Four of these in each drone, 1,200 a year, stand between two frame plates 40 mm apart and give a thin cover something to be screwed to. Take the vertical axis through the M3 clearance holes in both plates as datum, and the lower plate's top as zero height: the cover's inner face is 9.4 mm outboard at a height of 21.9 mm, leans inward by 3 degrees as it rises, and has its M3 hole there, square to the face, in a 1.5 mm wall. A frame wall stands 8 mm inboard of the axis; loads are only those of handling, wind and vibration, and the cover comes off often for service.

One block can be pillar and screw seat at once, which saves a bracket. I saw it from 6061 bar, 8 mm wide and 40 mm high, with the outer face cut at 3 degrees so that the cover lies flat on it. The depth is then 16.5 mm at the foot and 14.4 mm at the top. The back stays 6 mm from the axis, 2 mm clear of the frame wall.

All three holes are alike: drilled 2.5 mm, 10 mm deep, with 8 mm of M3 thread. Metal threads suit a cover that is opened often. The side hole lies between the ends of the two upright ones, with more than 5 mm of metal to each. Beside the upright threads 2.5 mm of wall remains.

The model, in CadQuery:

```python
"""Canopy post. Built at the origin, turned as it stands at azimuth 0 on the lower plate; its outer face leans with the canopy's skirt."""

import math
import cadquery as cq

M3_TAP = 2.5
SKIRT_Z = 510.5
CANOPY_WALL = 1.5
CANOPY_APOTHEM = 153
CANOPY_DRAFT = 3
CANOPY_SCREW_Z = 532
LOWER_Z, LOWER_T = 507, 3
FRAME_H = 40
FLOOR_Z = LOWER_Z + LOWER_T
POST_R, POST_BACK, POST_W, POST_HOLE = 141, 135, 8, (10, 8)  # drilled and tapped depth


def sin(degrees):
    return math.sin(math.radians(degrees))


def cos(degrees):
    return math.cos(math.radians(degrees))


def tan(degrees):
    return math.tan(math.radians(degrees))


def drill_hole(d, depth, tap=None):
    """A blind hole from z = 0 downward that ends in the drill's point; a thread is plain, at its major diameter."""
    point = [(d / 2, -depth), (0, -depth - d / 2 / tan(59))]
    mouth = [(tap[0] / 2, 0), (tap[0] / 2, -tap[1]), (d / 2, -tap[1])] if tap else [(d / 2, 0)]
    return cq.Workplane("XZ").polyline([(0, 0), *mouth, *point]).close().revolve(360, (0, 0), (0, 1))


def face_x(z):
    """The post's outer face at height z, against the inside of the skirt."""
    skirt = CANOPY_APOTHEM - (FLOOR_Z + z - SKIRT_Z) * tan(CANOPY_DRAFT)
    return skirt - CANOPY_WALL / cos(CANOPY_DRAFT) - POST_R


back = POST_BACK - POST_R
screw_z = CANOPY_SCREW_Z - FLOOR_Z - CANOPY_WALL * sin(CANOPY_DRAFT)
hole = drill_hole(M3_TAP, POST_HOLE[0], (3, POST_HOLE[1]))

result = (
    cq.Workplane("XZ")
    .polyline([(back, 0), (face_x(0), 0), (face_x(FRAME_H), FRAME_H), (back, FRAME_H)])
    .close()
    .extrude(POST_W / 2, both=True)
    .cut(hole.translate((0, 0, FRAME_H)))
    .cut(hole.rotate((0, 0, 0), (1, 0, 0), 180))
    .cut(hole.rotate((0, 0, 0), (0, 1, 0), 90 - CANOPY_DRAFT).translate((face_x(screw_z), 0, screw_z)))
)
```
